A cart's front wheel idles on a fixed 20 mm axle, on two sealed 6004 bearings (20 x 42 x 12). Something has to keep their inner rings apart, so that side thrust doesn't push the rings towards each other and load the balls.

Datum is the inner bearing's outward face; the other bearing's facing side is 39 mm further out. The inner rings are about 27 mm across, and the seals begin there. Between the bearings the wheel's own bore, 35.9 mm, turns round this part. It slides on over the axle when the wheel is fitted. Side thrust is about 70 N. We build 60 a year.

This is a plain sleeve that must touch the inner rings and nothing else. An outside diameter of 26 mm stays inside the 27 mm rings, so it can't rub the seals, and leaves almost 5 mm to the turning wheel. The bore is 20.5 mm, which slides over the axle easily; the bearings do the centring.

Only the length matters: 39 mm, with both ends faced square. Half-millimetre chamfers keep burrs off the rings and leave a contact face from 21.5 to 25 mm, or 128 mm². At 70 N that is 0.5 MPa, so aluminium is ample. I turn and bore it from 6061. It sits between two sealed bearings, so it gets no coating.

The part in build123d (millimetres):

```python
"""Wheel spacer.

z runs outward along the axle from the cart's middle; the datum, the inner bearing's outward face, lies at z = 324.
"""

from build123d import *

LEAD_IN = 0.5
TRACK = 375
AXLE_D = 20
FRONT_HUB_FROM = 312
BEARINGS = {"6004": (20, 42, 12), "6204": (20, 47, 14), "6705": (25, 32, 4), "6804": (20, 32, 7), "683": (3, 7, 3)}  # ISO 15, all with two rubber seals (2RS)


def outline(corners, radius=0):
    """A polygon; a corner's third number is its own radius."""
    with BuildSketch(mode=Mode.PRIVATE) as shape:
        Polygon(*(c[:2] for c in corners), align=None)
        for corner in corners:
            if r := corner[2] if len(corner) > 2 else radius:
                fillet(shape.vertices().sort_by_distance((*corner[:2], 0))[0], r)
    return shape.sketch


def turned(corners, mode=Mode.ADD):
    """Revolves (r, z) corners about z."""
    revolve(Location(Plane.XZ) * outline(corners), Axis.Z, mode=mode)


def stepped(start, steps, inside=False):
    """The (r, z) line of a shaft or bore of (diameter, end) steps, with a lead-in on each outer corner."""
    line, way = [], 1 if inside else -1
    for k, (d, end) in enumerate(steps):
        r, eased = d / 2, d / 2 + way * LEAD_IN
        proud = [not 0 <= j < len(steps) or way * (steps[j][0] - d) > 2 * LEAD_IN for j in (k - 1, k + 1)]
        blend = 2 * LEAD_IN * (k > 0 and abs(steps[k - 1][0] - d) < LEAD_IN)
        line += [(eased, start), (r, start + LEAD_IN)] if proud[0] else [(r, start + blend)]
        line += [(r, end - LEAD_IN), (eased, end)] if proud[1] else [(r, end)]
        start = end
    return line


def shaft(outside, inside=None):
    turned(outside + (inside[::-1] if inside else [(0, outside[-1][1]), (0, outside[0][1])]))


FRONT_BEARINGS = (FRONT_HUB_FROM, TRACK - BEARINGS["6004"][2])
SPACER_FROM = FRONT_HUB_FROM + BEARINGS["6004"][2]
WHEEL_SPACER_LINES = (stepped(SPACER_FROM, [(26, FRONT_BEARINGS[1])]), stepped(SPACER_FROM, [(AXLE_D + 0.5, FRONT_BEARINGS[1])], True))

with BuildPart() as spacer:
    shaft(*WHEEL_SPACER_LINES)

result = spacer.part
```
